In a robot vacuum cleaner, each wheel hangs on an arm that swings through 23° about this pin. It passes through 4.2 mm holes in the arm and in both walls of a plastic housing, whose outer faces are 51.3 mm apart at the pin, and it carries about 26 N, from a 16 N spring and a 10 N tyre pull. It must go in from the outboard side, stay in place through vibration and come out again for repair; 200,000 are needed a year.

At 26 N a 4 mm pin sees only 26 / 12.6 = 2 MPa in shear, so strength doesn't decide the diameter. A smaller pin would raise the pressure on the plastic holes, which wear first.

Low-carbon steel C10C, headed in one blow, suits 200,000 a year and wastes almost no material. The 7 mm head, 1.4 mm high, rests on the outboard wall. At the other end a rolled groove, 3.2 mm in diameter and 0.65 mm wide, takes a standard E-clip, which a repairer can pull off.

The groove starts 51.8 mm from the head. That leaves about half a millimetre over the housing's width, so the clip never squeezes the walls. The tip is chamfered by 0.3 mm to find the holes, and zinc plating keeps off rust.

The model, in build123d:

```python
"""Pivot pin."""

from build123d import *

LEAD_IN = 0.3
ROOT_R = 0.5
PIVOT_D = 4
PIVOT_HEAD_D, PIVOT_HEAD_H, PIVOT_GRIP, PIVOT_LENGTH = 7, 1.4, 51.8, 53.5
CLIP_GROOVE_D, CLIP_GROOVE_W = 3.2, 0.65  # DIN 6799 3.2


def turned(points, mode=Mode.ADD, rounded=()):
    """Revolves an outline of (radius, z) about z; rounded: the numbers of the corners that get a fillet."""
    with BuildSketch(Plane.XZ) as section:
        Polygon(*points, align=None)
        if rounded:
            fillet([section.vertices().sort_by_distance(points[k])[0] for k in rounded], ROOT_R)
    revolve(section.sketch, Axis.Z, mode=mode)


r, groove = PIVOT_D / 2, CLIP_GROOVE_D / 2
with BuildPart() as pin:
    turned([(0, -PIVOT_HEAD_H), (PIVOT_HEAD_D / 2, -PIVOT_HEAD_H), (PIVOT_HEAD_D / 2, 0), (r, 0),
            (r, PIVOT_GRIP), (groove, PIVOT_GRIP), (groove, PIVOT_GRIP + CLIP_GROOVE_W), (r, PIVOT_GRIP + CLIP_GROOVE_W),
            (r, PIVOT_LENGTH), (0, PIVOT_LENGTH)])
    ends = pin.edges().filter_by(GeomType.CIRCLE).sort_by(Axis.Z)
    chamfer([ends[0], ends[-1]], LEAD_IN)

result = pin.part
```
